Inner half of a toy robot's left thigh. Datum: the hip axis at the leg's middle plane; places are (back, up), levels inward, in mm.

- Trunk: flat side at 10.0, narrowing from 6.5 below the hip. Its waist overhangs the thigh out to 3.5; the underside lies 14.5 above the hip and rises 1° toward the back. The thigh swings ±12° beside it.
- Hip pivot: a plug 10.7 across with flats 4.4 off the axis in front, behind and above, from 9.6 to 5.4.
- Trunk's steel rod: 4 across, at (16, 0). It must stop the swing; stalled drives press 32 N on it.
- A cable plug, 4.3 × 3.2, passes between pivot and rod.
- Outer half: meets at 3.5 at the hip and 0.6 at the knee. Posts 5.2 across, cored 2.05, at (−3, −23) and (0, −51); a 2.4 peg at (−7.6, −8).
- Boot: tongue of radius 9.5 at (0, −51), running back to 21.6, its side at 10, bore 7.95.
- A 5 mm thick link hangs from the rod along the middle plane.

Stay within 25 inward. 60,000 a year.

Nearly everything that guides the leg meets at the hip, so the ABS shell, 1.5 mm elsewhere, gets a plate 4 mm thick there. Three features share it.

The first is a socket with three flats that the pivot is pressed into, so the pivot cannot turn in the thigh. The second is a curved slot, 4.4 mm wide, on a 16 mm radius about the hip. Its ends meet the rod at 12°. With 32 N on a 4 mm rod in 4 mm of plate, the pressure is only 2 MPa. The third is a window between them, 5.4 by 9.2 mm, which passes the plug.

The hip face lies at 9.6 mm, 0.4 mm from the trunk. Below the trunk's flank the shell steps inward again to give the leg its bulk.

The top is kept low to give it room to swing. At 12° its back edge, 6 mm behind the hip and 13.3 mm above it, rises to 14.26 mm, and the trunk's waist lies at 14.55 mm there, which leaves 0.29 mm. A top 0.3 mm higher would leave 0.01 mm at most, and the shell could jam under the waist before the rod stopped it. The outer half reaches 0.7 mm under the waist too, so its designer is asked to bring its top down by the same 0.3 mm, to 13.3 mm above the hip.

At the knee, a boss 7.8 mm across is half of the pivot and runs in the boot's bore. Its lug reaches 19.6 mm. Screws of 2.6 mm go in from this side, where the other leg hides them.

The model, in build123d:

```python
"""Left thigh inner. A thick plate at the hip has the pivot's socket, the way for the motor's plug and the slot for the link rod.

The origin lies on the leg's middle plane, 142 under the hip axis; inward is -X, back is +Y and up is +Z.
"""

import math
from functools import cache
from typing import NamedTuple
from build123d import *

CUT = Mode.SUBTRACT
THIN = 1.5  # armour and limbs
CORNER = 0.6  # radius of an inside corner where half the wall has no room
DRAFT = 1
PIN_DRAFT = 0.6
SHUT_OFF = 3  # at openings where the core shuts on the cavity
PLAY = 0.2  # between moulded pieces that move
SNUG = 0.05  # between pieces that only locate each other
FIRM = 0.03  # press fits in ABS and filled nylon
FAR = 60  # reaches past any wall
LEG_X = 29
KNEE_Z, HIP_Z = 91, 142
STRIDE = 12
PELVIS_X = 19
THIGH_SEAM, THIGH_LEAN = -0.6, 3.2  # the seam at the knee, and how it leans inward
THIGH_BACK = 21.6
THIGH_OUTER = ([(92.6, 14.4, -15, 19.5, 2.6, 2.6), (95, 15.7, -17.5, THIGH_BACK, 2.8, 3)], [(119, 14.6, -17.2, THIGH_BACK, 2.8, 3), (141, 11.8, -15, THIGH_BACK, 2.8, 3)],
               [(148, 10.6, -12.8, 20.2, 2.8, 3), (152.6, 9.6, -9.2, 15, 2.8, 3)], [(155.3, 6, -3.8, 6, 2.2, 1.8)])
THIGH_INNER = ([(92.6, 15.6, -15, 19.5, 2.6, 2.6), (95, 17, -17.5, THIGH_BACK, 2.8, 3)], [(114.3, 15.9, -17.4, THIGH_BACK, 2.8, 3)], [(118, 13.7, -17.25, THIGH_BACK, 2.8, 3)],
               [(141, 12.4, -15, THIGH_BACK, 2.8, 3)], [(148, 11, -12.8, 20.2, 2.8, 3), (152.6, 10, -9.2, 15, 2.8, 3)], [(155.3, 8.5, -3.8, 6, 2.2, 1.8)])  # the top clears the trunk's waist by 0.3 at full swing
HIP_FACE = PELVIS_X + 2 * PLAY - LEG_X
HIP_HOLLOW = (17.5, 24)  # radius and taper of the thigh's recess for the pelvis
HIP_STEP = [(HIP_FACE, 135.4), (-11.6, 129.7), (-19, 122.8), (-19, 165), (HIP_FACE, 165)]  # and its outline from the front
KNEE_R, LUG_OUTER, LUG_INNER, TONGUE = 9.5, 18.4, 19.6, 10


class Screw(NamedTuple):
    d: float
    length: float
    head: float
    height: float
    pilot: float
    post: float
    well: float
    boss: float
    seat: float


BIG = Screw(2.6, 8, 4.9, 2.16, 2.05, 5.2, 5.4, 7.8, 1.6)
SPIGOT = 0.8  # a post's tip enters the other half's boss so far
DOWEL = 2.4  # moulded locating pegs
JOURNAL = 11  # hip pivots and shoulder hubs
LINK_Y = 16
LINK_PIN = 4
PIVOT_X = (15.1, 16.7, 23.6, 34.4)  # flange, journal, end of the key, end
PIVOT_FLAT = 4.4
THIGH_SCREW = (-3, 119)
THIGH_PEG = (-7.6, 134)
LEAD_WAY = (6.4, 11.8, 4.6)  # from, to and half the height of the hole that their plug passes


def tan(degrees):
    return math.tan(math.radians(degrees))


def polar(centre, radius, degrees):
    return centre[0] + radius * math.cos(math.radians(degrees)), centre[1] + radius * math.sin(math.radians(degrees))


def spot(axis, at, level):
    """The point at that level along X, Y or Z; at gives the other two coordinates."""
    return Vector(*at[:"XYZ".index(axis)], level, *at["XYZ".index(axis):])


def oblong(x0, x1, y0, y1, radius=0):
    return [(x0, y0, radius), (x1, y0, radius), (x1, y1, radius), (x0, y1, radius)]


def outline(axis, points, level, grow=0):
    """A flat face across the axis, from its corners, grown all round."""
    turn = math.copysign(1, sum(a[0] * b[1] - a[1] * b[0] for a, b in zip(points, [*points[1:], points[0]])))
    flat, edges, ends = [Vector(*p[:2]) for p in points], [], []
    for k, p in enumerate(flat):
        a, b = (p - flat[k - 1]).normalized(), (flat[(k + 1) % len(flat)] - p).normalized()
        mitre = Vector(a.Y + b.Y, -a.X - b.X) * (turn / (1 + a.dot(b)))
        bend, corner = math.copysign(1, a.cross(b).Z * turn), p + mitre * grow
        radius = points[k][2] + bend * grow if points[k][2:] and points[k][2] else 0
        leg = radius * math.tan(math.acos(a.dot(b)) / 2)
        crown = corner - mitre * (bend * radius * (1 - 1 / mitre.length))
        ends.append([spot(axis, (q.X, q.Y), level) for q in (corner - a * leg, crown, corner + b * leg)])
    for before, (first, crown, last) in zip([ends[-1], *ends], ends):
        edges.append(Edge.make_line(before[2], first))
        if (last - first).length > 1e-6:
            edges.append(Edge.make_three_point_arc(first, crown, last))
    return Face(Wire(edges))


def prism(axis, points, root, tip, draft=DRAFT, grow=0):
    """An outline at the tip, drawn along the axis and widening toward the root."""
    top = outline(axis, points, tip, grow)
    if not draft:
        return Solid.extrude(top, spot(axis, (0, 0), root - tip))
    return Solid.make_loft([outline(axis, points, root, grow + abs(tip - root) * tan(draft)).outer_wire(), top.outer_wire()], ruled=True)


def pad(axis, points, root, tip, draft=DRAFT, grow=0):
    """An outline at the root, narrowing toward the tip."""
    return prism(axis, points, tip, root, -draft, grow)


def rib(axis, points, root, tip):
    return prism(axis, points, root, tip, PIN_DRAFT)


def peg(axis, at, d, root, tip, draft=PIN_DRAFT):
    """A round pin along the axis, d across at its tip and thicker toward its root."""
    plane, length = Plane(spot(axis, at, root), z_dir=spot(axis, (0, 0), tip - root)), abs(tip - root)
    return Solid.make_cone(d / 2 + length * tan(draft), d / 2, length, plane) if draft else Solid.make_cylinder(d / 2, length, plane)


def bore(axis, at, d, start, end):
    return peg(axis, at, d, start, end, 0)


def turned(axis, at, profile):
    """A solid of revolution from (level, radius) points, closed along the axis."""
    points = [(profile[0][0], 0)] * bool(profile[0][1]) + list(profile) + [(profile[-1][0], 0)] * bool(profile[-1][1])
    face = Face(Wire.make_polygon([spot(axis, polar(at, r, 250), level) for level, r in points]))
    return Solid.revolve(face, 360, Axis(spot(axis, at, 0), spot(axis, (0, 0), 1)))


def join(first, *others):
    return first.fuse(*others)


def creases(shape, way, least=30):
    """The edges where a shape's faces turn by more than an angle: its ridges (way 1), or its inside corners (way -1)."""
    sides, found = {}, ShapeList()
    for face in shape.faces():
        for edge in face.edges():
            sides.setdefault(edge, []).append(face)
    for edge, faces in sides.items():
        first, second = faces[0].normal_at(edge @ 0.5), faces[-1].normal_at(edge @ 0.5)
        if first.get_angle(second) > least and way * first.cross(second).dot(edge % 0.5) > 0:
            found.append(edge)
    return found


def section(z, out, lo, hi, off_out, off_edge, crown=0.06, bulge=0.5, soft=0.3, taper=0):
    """Corners and control points of a half section that stands out along X: crowned edges, bevelled or rounded corners, a bulging side."""
    reach = out - off_out + 1
    lead, corner, side, middle = Vector(reach / 2 - 1, reach / 2 * tan(2)), Vector(reach - 1, reach * crown), Vector(out - bulge, off_edge), Vector(out + bulge, (hi - lo) / 2)
    way, back = corner - lead, side - middle
    tip = corner + way * ((side - corner).cross(back).Z / way.cross(back).Z)
    half = [Vector(-1, 0), lead, corner, (corner + side) * ((1 - soft) / 2) + tip * soft, side]
    middle -= Vector(taper * (middle.X + 1) / 2, 0)
    return [Vector(p.X, lo + p.Y, z) for p in (*half, middle)] + [Vector(p.X - taper * (p.X + 1), hi - p.Y, z) for p in reversed(half)]


def inset(rings, wall):
    """The rings moved inward by a wall's thickness, square to every facet that meets at a point."""
    last, caps = len(rings) - 1, [Vector(tan(DRAFT), 0, way).normalized() for way in (-1, 1)]
    facet = lambda i, j: (rings[i][j + 1] - rings[i + 1][j]).cross(rings[i + 1][j + 1] - rings[i][j]).normalized()
    moved = []
    for i, ring in enumerate(rings):
        moved.append([])
        for j, point in enumerate(ring):
            normals, shift = [facet(a, b) for a in (i - 1, i) for b in (j - 1, j) if 0 <= a < last and 0 <= b < len(ring) - 1], Vector()
            for _ in range(10):
                shift -= sum((n * (wall + n.dot(shift)) for n in normals), Vector()) / len(normals)
                if j in (0, len(ring) - 1):
                    shift = Vector(0, shift.Y, shift.Z)
                if i in (0, last):
                    cap = caps[i == last]
                    shift -= Vector(0, 0, (wall + cap.dot(shift)) / cap.Z)
            moved[-1].append(point + shift)
    return moved


def hull(runs, facing, wall=0, shape=section, seam=lambda z: 0, **style):
    """Half of a shell's body, lofted through its rows and reaching 1 past the seam; with a wall, the room inside it."""
    rings, way = [shape(*row, **style) for run in runs for row in run], int(facing[0] + "1")
    rings = [[p + Vector(way * seam(p.Z), 0) for p in ring] for ring in rings]
    for k, lift in ((0, tan(DRAFT)), (-1, -tan(DRAFT))):
        rings[k] = [p + Vector(0, 0, lift * (p.X - rings[k][0].X - 1)) for p in rings[k]]
    place = (lambda p: Vector(way * p.X, p.Y, p.Z)) if facing[1] == "X" else (lambda p: Vector(p.Y, way * p.X, p.Z))
    rings = [[place(p) for p in ring] for ring in (inset(rings, wall) if wall else rings)]
    wires = [Wire([*(Edge.make_bezier(*r[j:j + 3]) for j in range(0, len(r) - 1, 2)), Edge.make_line(r[-1], r[0])]) for r in rings]
    faces, start = [Face(wires[0]), Face(wires[-1])], 0
    for count in range(len(runs)):
        end = sum(map(len, runs[:count + 1])) - 1
        faces += Shell.make_loft(wires[start:end + 1]).faces()
        start = end
    return Solid(Shell(faces))


def thigh_seam(z):
    return THIGH_SEAM - (z - KNEE_Z) * tan(THIGH_LEAN)


@cache
def thigh_loft(way, wall=0):
    return hull(THIGH_OUTER if way > 0 else THIGH_INNER, "+X" if way > 0 else "-X", wall, seam=thigh_seam, bulge=0.3)


@cache
def thigh_body(way, wall=0):
    """way is 1 for the outer half of the left leg, -1 for the inner."""
    out, r = (LUG_OUTER if way > 0 else LUG_INNER) - wall, KNEE_R - wall
    lug = turned("X", (0, KNEE_Z), [(way * x, radius) for x, radius in ((TONGUE - 3, r + 0.2), (out - 1.6, r), (out, r - 1.6))])
    body = join(thigh_loft(way, wall), lug)
    radius, taper = HIP_HOLLOW
    return body if way > 0 else body.cut(peg("X", (0, HIP_Z), 2 * (radius + wall * 0.65), -25, HIP_FACE + wall, taper), prism("Y", HIP_STEP, -FAR, FAR, 0, wall))


def hollow(room, *standing):
    """Hollows the piece that is being built; bosses and ribs stay standing in the room."""
    add(room.cut(*standing) if standing else room, mode=CUT)


def eased(room, radius, **spans):
    """A shell's room with its corners rounded, between two levels along each of the axes named."""
    corners = creases(room, 1, 55)
    for axis, levels in spans.items():
        corners = corners.filter_by_position({"X": Axis.X, "Y": Axis.Y, "Z": Axis.Z}[axis], *sorted(levels))
    return room.fillet(radius, corners)


def post(axis, at, screw, seam, way, d=None):
    """The boss that a screw bites in, standing on the wall toward way."""
    return peg(axis, at, d or screw.post, seam + way * FAR / 2, seam)


def well_boss(axis, at, screw, seam, way):
    return post(axis, at, screw, seam, way, screw.boss)


def seat_level(screw, seam, way):
    return seam + way * (SPIGOT + screw.seat)


def well(axis, at, screw, seam, way, room=SNUG):
    """The well for a screw's head, open toward way, with the socket for the other half's post."""
    r, hole, seat = screw.post / 2 + room, screw.d / 2 + 0.15, seat_level(screw, seam, way)
    add(turned(axis, at, [(seam - way, r + 0.03), (seam + way * SPIGOT, r), (seam + way * SPIGOT, hole), (seat, hole), (seat, screw.well / 2),
                          (seat + way * FAR / 2, screw.well / 2 + FAR / 2 * tan(PIN_DRAFT))]), mode=CUT)


def pivot_key(grow=0):
    """Three flats on the hip pivot's journal, which clock it in the thigh."""
    face, end = HIP_FACE + LEG_X, PIVOT_X[2]
    flats = oblong(-PIVOT_FLAT, PIVOT_FLAT, -JOURNAL, PIVOT_FLAT)
    return pad("X", flats, face, end, PIN_DRAFT, grow) & peg("X", (0, 0), JOURNAL - 0.3 + 2 * grow, face, end)


def thigh_side(way):
    """All that lies on one side of the thigh's leaning seam."""
    return prism("Y", [(thigh_seam(50), 50), (way * FAR, 50), (way * FAR, 190), (thigh_seam(190), 190)], -FAR, FAR, 0)


def knee_slot(way):
    r = KNEE_R + 0.6
    return prism("X", [(-r, 78), (28, 78), (28, KNEE_Z + r + 1.6), (-r, KNEE_Z + r + 0.3, r - 0.3)], -3 * way, way * (TONGUE + PLAY), SHUT_OFF)


def thigh_screws():
    """Each screw's place, and the level at which its two bosses meet."""
    return [(at, thigh_seam(at[1]) + 0.3) for at in (THIGH_SCREW, (0, KNEE_Z))]


def knee_post(way, grow=0):
    """Half of the knee's pivot; grown, its bore in the boot."""
    return peg("X", (0, KNEE_Z), BIG.boss + grow, way * ((LUG_OUTER if way > 0 else LUG_INNER) - 1), thigh_screws()[1][1])


ON_HIP = Pos(-LEG_X, 0, HIP_Z)  # the hip pivot's place in the thigh


def rod_arc():
    """The slot that the link rod sweeps; its ends stop the stride."""
    half = STRIDE - math.degrees(PLAY / LINK_Y) + 0.1
    with BuildPart() as slot:
        with BuildSketch(Plane.YZ.offset(HIP_FACE)):
            with BuildLine(mode=Mode.PRIVATE) as arc:
                CenterArc((0, HIP_Z), LINK_Y, -half, 2 * half)
            SlotArc(arc.wire(), LINK_PIN + 2 * PLAY)
        extrude(amount=4.5, dir=(1, 0, 0), taper=-PIN_DRAFT)
    return slot.part


(upper, (knee, seam)), peg_seam, top, (near, far, half) = thigh_screws(), thigh_seam(THIGH_PEG[1]), PIVOT_X[2] - LEG_X - PLAY, LEAD_WAY
plate = [(-6.2, HIP_Z - 7.2, 6), (30, HIP_Z - 7.2), (30, HIP_Z + 7.2), (11, HIP_Z + 7.2), (8, HIP_Z + 6.2), (-6.2, HIP_Z + 6.2, 4)]
with BuildPart() as thigh:
    add(thigh_body(-1) & thigh_side(-1))
    room = eased(eased(thigh_body(-1, THIN), CORNER, X=(-FAR, top), Z=(HIP_STEP[1][1] - 5, HIP_Z + FAR)), THIN / 2, X=(-FAR, -TONGUE), Z=(0, HIP_STEP[2][1] + 1))
    hollow(room, well_boss("X", upper[0], BIG, upper[1], -1), peg("X", THIGH_PEG, 4.8, -20, peg_seam - 0.3), rib("X", plate, -20, top))
    add([knee_slot(-1), rod_arc(), rib("X", oblong(near, far, HIP_Z - half, HIP_Z + half, 1.5), top + 1, HIP_FACE)], mode=CUT)
    add([ON_HIP * pivot_key(-FIRM / 2), bore("X", THIGH_PEG, DOWEL + 2 * SNUG, HIP_FACE + THIN, 0)], mode=CUT)
    add(knee_post(-1))
    well("X", upper[0], BIG, upper[1], -1)
    well("X", knee, BIG, seam, -1)

result = thigh.part
```
